- Job: pushes and pulls the thumb's tip cuff from a coupler plate.
- Datum: the coupler's pivot. x runs to the tip cuff's pivot, 28.9 mm away.
- Coupler: a 2 mm plate with a 2.6 mm hole. A dowel of 2.5 x 4 mm is its pivot and must stay fixed in this part.
- This end moves between two cheeks 4.8 mm apart.
- Tip cuff: a 2.96 mm pin between cheeks 2.4 mm apart, which reach 2.9 mm round the pin.
- With the thumb fully bent, the first cuff's edge comes within 1.5 mm of the line between the pivots, at x = 8.5. The tip cuff's edge comes within 2 mm of it, at x = 22. Both are on the same side.
- Load: 26 N each way at motor stall.
- 20 a year.

The two ends ask for opposite shapes: a fork round the coupler's plate, and a tongue between the cuff's cheeks. I mill both from one piece of 6061-T6, and cut fork and tongue with a disc cutter.

The body is 4.2 mm thick, which leaves 0.3 mm on each side in the 4.8 mm gap. The fork's slot is 2.2 mm wide. Its bores are 2.47 mm, so the 2.5 mm dowel presses in. The tongue is 2 mm thick for 5 mm, past the cheeks' 2.9 mm, and its bore is reamed to 3 mm.

A straight link as wide as its 4.8 mm eyes would cut 0.9 mm into the first cuff's edge. So the link arches away at a 24 mm radius and clears that edge by about 3 mm.

The arch adds bending. It is worst at the roots of fork and tongue, where 2 mm of thickness is left 2.9 mm off the line: 26 x 2.9/7.7 + 26/9.6 = 12.5 MPa.

The model, in OpenSCAD:

```openscad
/* Thumb tip link. */

$fn = 96;

LINK_T = 2;
FORK_W = 4.2;
SLOT_W = 2.2;
EYE_R = 2.4;
SLOT_DEPTH = 4;
BORE_D = 3;
LEAD_IN = 0.3;
DOWEL_SEAT_D = 2.47;
TIP_BORES = [DOWEL_SEAT_D, BORE_D];

TIP_SLOT = [-5, SLOT_DEPTH + 1];
TIP_TONGUE = 5;
length = 28.9;
radius = 24;
eps = 0.01;

// Points from angle a up to, but not including, angle b.
function arc(centre, r, a, b, steps = $fn / 2) =
    [for (i = [0 : steps - 1])
        let (t = a + (b - a) * i / steps)
        centre + r * [cos(t), sin(t)]];

// Eyes at the pins, joined by a band that follows an arc through both.
module arch_face(length, radius) {
    half = asin(length / 2 / radius);
    centre = [length / 2, radius * cos(half)];
    polygon(concat(
        arc(centre, radius + EYE_R, 270 - half, 270 + half),
        arc([length, 0], EYE_R, 270 + half, 450 + half),
        arc(centre, radius - EYE_R, 270 + half, 270 - half),
        arc([0, 0], EYE_R, 90 - half, 270 - half)
    ));
}

module box(xs, ys) {
    translate([xs[0], ys[0]])
        square([xs[1] - xs[0], ys[1] - ys[0]]);
}

// What a pin's bore takes away: its mouth, with a lead-in, is at the origin, and it runs toward -z.
module bore_tool(d, depth) {
    rotate_extrude()
        polygon([
            [0, eps],
            [0, -depth - eps],
            [d / 2, -depth - eps],
            [d / 2, -LEAD_IN],
            [d / 2 + LEAD_IN, 0],
            [d / 2 + LEAD_IN, eps]
        ]);
}

difference() {
    linear_extrude(FORK_W, center = true)
        arch_face(length, radius);

    // fork slot
    linear_extrude(SLOT_W, center = true)
        box(TIP_SLOT, [-20, 20]);

    // tongue
    for (way = [0, 1])
        mirror([0, 0, way])
            translate([0, 0, LINK_T / 2])
                linear_extrude(FORK_W)
                    box([length - TIP_TONGUE, length + 5], [-20, 20]);

    // bores
    translate([0, 0, -FORK_W / 2])
        rotate([180, 0, 0])
            bore_tool(TIP_BORES[0], FORK_W);
    translate([length, 0, -LINK_T / 2])
        rotate([180, 0, 0])
            bore_tool(TIP_BORES[1], LINK_T);
}
```
